Wanted: the bearing that a robot's 12 mm nylon caster ball turns against. z 0 is the floor under the ball, whose centre is at z 6.

The ball sits in an acetal cup that is open at the top, z 15.4, where a flat circuit board later closes it. The ball is dropped in from above and your part follows. It must then hold itself in, so that the caster can be handled before it reaches the board.

The cup's bore is 12.5 mm at z 6, widening to 12.7 mm at the top. Four windows, 2.6 mm wide, go through its wall at 45 degrees to the x axis, from z 8.5 to 11.1. Two notches in the top rim, 3.2 mm wide and 1.4 mm deep, lie on the y axis; the cup is 15.6 mm across there.

The ball normally pushes up with 1.5 N, and with 60 N when a child leans on the robot. Dust gets in. 20,000 a year.

The ball slides here at every move, so I mould the seat in acetal, which runs dry on nylon. A 1.4 mm disc fills the top of the cup and bears on the board, so the 60 N goes straight up and not into any snap.

Under it a short boss has a hollow of 6.1 mm radius for the 6 mm ball. The hollow is about 6 mm across at its mouth, so once bedded in it sees 60 / 29 = 2.1 MPa. The boss is cored from above to avoid a thick lump.

Four legs snap into the windows, their barbs 0.2 mm under the upper edges. They are short: bending 0.4 mm over 3.1 mm strains them about 5.5%, which acetal should stand once, at assembly. Their sides lean 3.5 degrees, because the mould's halves shut along them.

Two lugs in the rim's notches keep the seat from turning.

The model, in CadQuery:

```python
"""Caster seat. The ball slides in its hollow; four legs snap into the cup's windows."""

import cadquery as cq

SHUT_DRAFT = 3.5  # of faces along which one half of a mould shuts on the other
LATCH_PLAY = 0.2  # by which a square barb passes its edge
BALL_D = 12
CUP_D = 15.6
CUP_BORE = 12.5
CUP_WINDOW = (2.6, 8.5, 11.1)  # width, from z, to z
SEAT_T = 1.4
SEAT_LEG = (2.4, 0.85, 0.5)  # width at the root, thickness, barb
SEAT_LUG_W = 3
MAIN_Z = 15.4  # underside of the circuit board, on which the seat's top bears

SEAT_R = CUP_BORE / 2 - 0.05

width, thick, barb = SEAT_LEG
under, catch = MAIN_Z - SEAT_T, CUP_WINDOW[2] - LATCH_PLAY

boss_h = under - BALL_D + 0.8
boss = cq.Solid.makeCone(3.2, 3.5, boss_h, pnt=cq.Vector(0, 0, under - boss_h))
ball = cq.Workplane("XZ", origin=(0, 0, BALL_D / 2 - 0.1)).sphere(BALL_D / 2 + 0.1)
bore_h = MAIN_Z - BALL_D - SEAT_T
bore = cq.Solid.makeCone(2, 2.2, bore_h, pnt=cq.Vector(0, 0, MAIN_Z - bore_h))

# drafted blocks that narrow downward and part the ring into four legs
blocks = (
    cq.Workplane(cq.Plane((0, 0, under + 0.1), (1, 0, 0), (0, 0, -1)))
    .polarArray(SEAT_R, 45, 360, 4)
    .rect(4, width)
    .extrude(under + 0.1 - (catch - 2), taper=SHUT_DRAFT)
)
legs = (
    cq.Workplane("XZ")
    .polyline([
        (SEAT_R - thick - 0.1, under),
        (SEAT_R - thick, catch - 1.6),
        (SEAT_R - 0.1, catch - 1.6),
        (SEAT_R + barb, catch - 0.4),
        (SEAT_R + barb, catch),
        (SEAT_R, catch),
        (SEAT_R - 0.05, under),
    ])
    .close()
    .revolve(360, (0, 0), (0, 1))
    .intersect(blocks)
)

seat = (
    cq.Workplane("XY", origin=(0, 0, under))
    .circle(SEAT_R - 0.05)
    .extrude(SEAT_T)
    .union(
        cq.Workplane("XY", origin=(0, 0, under))
        .rect(SEAT_LUG_W, CUP_D - 0.2)
        .extrude(SEAT_T)
    )
    .union(cq.Workplane(obj=boss))
    .cut(ball)
    .cut(cq.Workplane(obj=bore))
    .union(legs)
)

result = seat
```
